Job: turn a rope drum back so that it balances a hanging tool. At the middle setting the torque must rise evenly from 1.55 to 2.37 N m over four turns of the drum. The user can wind further, to 3.0 N m at most.

The spring works in a round pocket in the drum, 93 mm across and 30.5 mm deep, closed by a flat lid. On the pocket's axis is a bush 20 mm in diameter, with a slot 2 mm wide and 2.8 mm deep along it for the inner end. The outer end pulls on a lip standing in the pocket's wall. The lip's middle is at radius 46 mm; it is 3.6 mm thick at the root, with a round end and a niche behind it.

It is greased once and moves several hundred times a shift. Yearly need: 20,000.

The torque has to rise by 0.82 N m in four turns, so the rate is 0.204 N m a turn. A spiral of flat strip gives that in a shallow pocket.

- Width is 30 mm, which leaves 0.5 mm in the pocket's depth.
- At 0.65 mm thick, 3.0 N m gives 6 × 3,000/(30 × 0.65²) = 1,420 MPa. That calls for hard spring strip of about 2,000 MPa.
- The rate then sets the length: 2π × 210,000 × 30 × 0.65³/(12 × 204) = 4,440 mm. The strip fills about 45% of the pocket, so the coils have room to wind.
- The inner end is a 3 mm tab turned into the bush's slot.
- The outer end is a round hook with a 4 mm tail. It is 3.64 mm wide inside and closes over the lip.

Only the two ends are annealed for bending; the working length stays hard. It is shown wound, with 28 coils at 1 mm pitch.

The part in CadQuery (millimetres):

```python
"""Power spring. Hard, texture-rolled strip of 2000 MPa, drawn as wound for 5 kg: 0.204 N m a turn, and 1400 MPa at the end of the stroke, 0.9 turn before it is solid.
The pull is level at 3.7 kg; it strays 3 N each way at 5 kg and 4 N at 2.5 kg."""

import math
import cadquery as cq

LIP_AT = 60
LIP_R = 46
LIP_T = 3.6
STRIP_T = 0.65
STRIP_W = 30
STRIP_TAB = 3
STRIP_TAIL = 4
COILS = 28
COIL_PITCH = 1
BUSH_D = 20
STRIP_R, TAB_R, LOOP_R = (BUSH_D + STRIP_T) / 2 + 0.05, 2.5 * STRIP_T, (LIP_T + STRIP_T) / 2 + 0.02
*COIL_RADII, PACK_R = [STRIP_R + k * COIL_PITCH / 2 for k in range(2 * COILS + 1)]
STRIP_ARCS = [(TAB_R, 90), *[(r, 180) for r in COIL_RADII], ((PACK_R + LIP_R - LOOP_R) / 2, 180), (LIP_R - LOOP_R, LIP_AT)]  # radius and angle, from the tab to the hook
STRIP_START = (STRIP_R - STRIP_TAB, -TAB_R)

path = cq.Workplane("XY").moveTo(*STRIP_START).lineTo(STRIP_R - TAB_R, -TAB_R)
heading = 0
for radius, angle in [*STRIP_ARCS, (LOOP_R, -180)]:
    r = math.copysign(radius, angle)
    a, b = math.radians(heading), math.radians(heading + angle)
    path = path.tangentArcPoint((r * (math.sin(b) - math.sin(a)), r * (math.cos(a) - math.cos(b))))
    heading = (heading + angle) % 360
path = path.polarLine(STRIP_TAIL, LIP_AT + 90).wire()

spring = (
    cq.Workplane("YZ", origin=(STRIP_START[0], -TAB_R, STRIP_W / 2))
    .rect(STRIP_T, STRIP_W)
    .sweep(path, transition="transformed")
)

result = spring
```
